A tracked robot that washes solar panels carries its electronics under an aluminium deck, 64 mm above wet glass, and this box keeps them dry to IP65; 40 are needed a year. The datum is the middle of the deck's underside, with x forward. The deck is 4 mm thick, closes the box and has M4 threads through it at x ±35, y ±84. A round flange of 68 mm hangs 11 mm down at the middle and brings in three leads. An antenna's M6 stud hangs 6 mm down at x -21, y 77.5, with a nut 10 mm across flats, and must end in the dry room. The box holds a board of 68 x 152 mm with M3 holes at x ±29 and y 0 and ±71, and a receiver of 44 x 18 x 12 mm. Two M12 panel sockets face forward at y ±50; an M12 vent and a third socket face the rear at y 0 and 36. Cross rods limit it to x ±43, bearers to y ±95, and 10 mm must stay free above the glass.

The box has to seal against a flat deck and fill the space between rods and bearers, so it is 82 x 180 mm and ends 16 mm above the glass. At 40 a year it is printed in ASA, which stands sunlight. Ordinary infill would let water creep between the layers, so it is printed solid and dipped in sealer.

The walls are 3 mm thick and widen to 5.5 mm at the rim, to give the gasket a seat. That still leaves a 71 mm opening for the 68 mm flange, and 1.2 mm beside the corners of the antenna's nut. Four corner pillars take the deck screws outside the dry room, with their heads sunk 7 mm into the underside. Lands 2 mm high round the screws stop the joint when a 3 mm foam gasket is squeezed by a third. The board stands on six posts, 4 mm off the floor. Their insert holes are blind and leave 1.5 mm of floor. Four 12.3 mm holes take the sockets and the vent, with nuts inside.

The model, in CadQuery:

```python
"""Control box. The deck is its lid. The origin lies on the glass, 64 mm below the middle of the deck's underside, and z points up"""

import cadquery as cq

CLEAR = {3: 3.4, 4: 4.5, 5: 5.5, 6: 6.6, 8: 9}  # clearance holes, ISO 273
HEAD_D = {3: 5.5, 4: 7, 5: 8.5, 6: 10}  # ISO 4762
LAND_D = 7
ROD_Z = 56
ROD_D = 16
DECK_T = 4
DECK_LOW = ROD_Z + ROD_D / 2
DECK_TOP = DECK_LOW + DECK_T
BOX_L, BOX_W, BOX_LOW, BOX_SKIN, BOX_SCREW_X, BOX_SCREW_Y = 82, 180, 16, 3, 35, 84
BOX_SCREW_Z, BOX_PORT_Y, BOX_PORT_Z = DECK_TOP - 45, 50, 36.5
BOX_RIM = 5.5
BOX_GAP = 2
BOARD_Z = 23
BOARD_SCREWS = [(x, y) for x in (-29, 29) for y in (-71, 0, 71)]
STOP_PORT_Y = 36


def level(z):
    """A horizontal workplane at height z."""
    return cq.Workplane("XY", origin=(0, 0, z))


BOX_SCREWS = [(sx * BOX_SCREW_X, sy * BOX_SCREW_Y) for sx in (-1, 1) for sy in (-1, 1)]


def room(width, low, high):
    """The space inside a wall of the given width, less the screw posts in its corners."""
    posts = level(low).pushPoints(BOX_SCREWS).rect(12, 12).extrude(high - low).edges("|Z").fillet(4)
    return level(low).rect(BOX_L - 2 * width, BOX_W - 2 * width).extrude(high - low).cut(posts)


floor, top = BOX_LOW + BOX_SKIN, DECK_LOW - BOX_GAP

result = (
    level(BOX_LOW)
    .rect(BOX_L, BOX_W)
    .extrude(top - BOX_LOW)
    .edges("|Z")
    .fillet(6)
    .cut(room(BOX_SKIN, floor, top - BOX_SKIN))
    .cut(room(BOX_RIM, top - BOX_SKIN, top))
)

# board posts
result = (
    result.copyWorkplane(level(floor))
    .pushPoints(BOARD_SCREWS)
    .circle(4)
    .extrude(BOARD_Z - floor)
    .copyWorkplane(level(BOARD_Z))
    .pushPoints(BOARD_SCREWS)
    .hole(4, 5.5)
)

# rings round the screws on which the joint closes when its gasket is squeezed, and the screw holes
result = (
    result.copyWorkplane(level(top))
    .pushPoints(BOX_SCREWS)
    .circle(LAND_D / 2)
    .extrude(BOX_GAP)
    .copyWorkplane(level(DECK_LOW))
    .pushPoints(BOX_SCREWS)
    .hole(CLEAR[4])
    .copyWorkplane(level(BOX_LOW))
    .pushPoints(BOX_SCREWS)
    .circle((HEAD_D[4] + 1) / 2)
    .cutBlind(BOX_SCREW_Z - BOX_LOW)
)

# cable ports
result = (
    result.copyWorkplane(cq.Workplane("YZ", origin=(BOX_L / 2, 0, BOX_PORT_Z)))
    .pushPoints([(-BOX_PORT_Y, 0), (BOX_PORT_Y, 0)])
    .circle(12.3 / 2)
    .cutBlind(-BOX_SKIN)
    .copyWorkplane(cq.Workplane("YZ", origin=(-BOX_L / 2, 0, BOX_PORT_Z)))
    .pushPoints([(0, 0), (STOP_PORT_Y, 0)])
    .circle(12.3 / 2)
    .cutBlind(BOX_SKIN)
)
```
